- Turns a leaf chain over the top of a stacker's inner mast. Each truck has two chains.
- Chain: LH1223, pitch 19.05 mm, plates 18 mm deep, pins 20.9 mm long. Its two runs hang 57 mm either side of the sheave's axis, measured to their centrelines.
- Bearing: 72 mm outside, 30.2 mm wide, centred on the chain. The outer ring turns with the sheave.
- Hangers on both sides: inner faces 40 mm apart.
- A fixed keeper pin passes 69 mm from the axis.
- Load: each run pulls 7.6 kN, so 15 kN on the sheave. About four turns per lift, slow.
- Indoors, with chain oil. 300 a year.

The chain's centreline runs at 57 mm and its plates are 18 mm deep, so the tread lies at a radius of 48. That is 96 mm in diameter, just over five pitches. The groove is 22 mm wide, 1.05 times the pin length, so the chain runs free but cannot wander.

The rims reach a radius of 60 and pass the keeper pin with 9 mm to spare. At 36 mm wide, the sheave leaves 2 mm to each hanger.

The bearing's ring turns against the load, so it could creep in a loose seat. It is pressed into a slightly undersize bore against a small lip. Between seat and tread, 12 mm of metal remain.

Chain plates bear on the tread with narrow edges. I therefore use heat-treated 42CrMo4 bar and turn it without further hardening. Seat and groove are cut in one chucking, so the chain runs true.

The part in FreeCAD (millimetres):

```python
"""Sheave."""

import FreeCAD as App
import Part
from FreeCAD import Vector

B3306 = (30, 72, 30.2)
SHEAVE_R = 57
SHEAVE_W = 36
CHAIN_D = 18
CHAIN_GROOVE = 22  # ISO 4347: tread of 5 pitches, groove of 1.05 pin lengths


def spun(*profile):
    """A profile of (radius, height) revolved about z."""
    points = [Vector(r, 0, z) for r, z in profile]
    face = Part.Face(Part.makePolygon(points + points[:1]))
    return face.revolve(Vector(0, 0, 0), Vector(0, 0, 1), 360)


half, seat, rim = SHEAVE_W / 2, B3306[1] / 2 - 0.01, SHEAVE_R + 3  # seat N7
tread, wide, shoulder = SHEAVE_R - CHAIN_D / 2, CHAIN_GROOVE / 2, -B3306[2] / 2
sheave = spun(
    (32, -half), (rim, -half), (rim, -wide), (tread, -wide),
    (tread, wide), (rim, wide), (rim, half), (seat + 1, half),
    (seat, half - 1), (seat, shoulder), (32, shoulder),
)

result = sheave
Part.show(result)
```
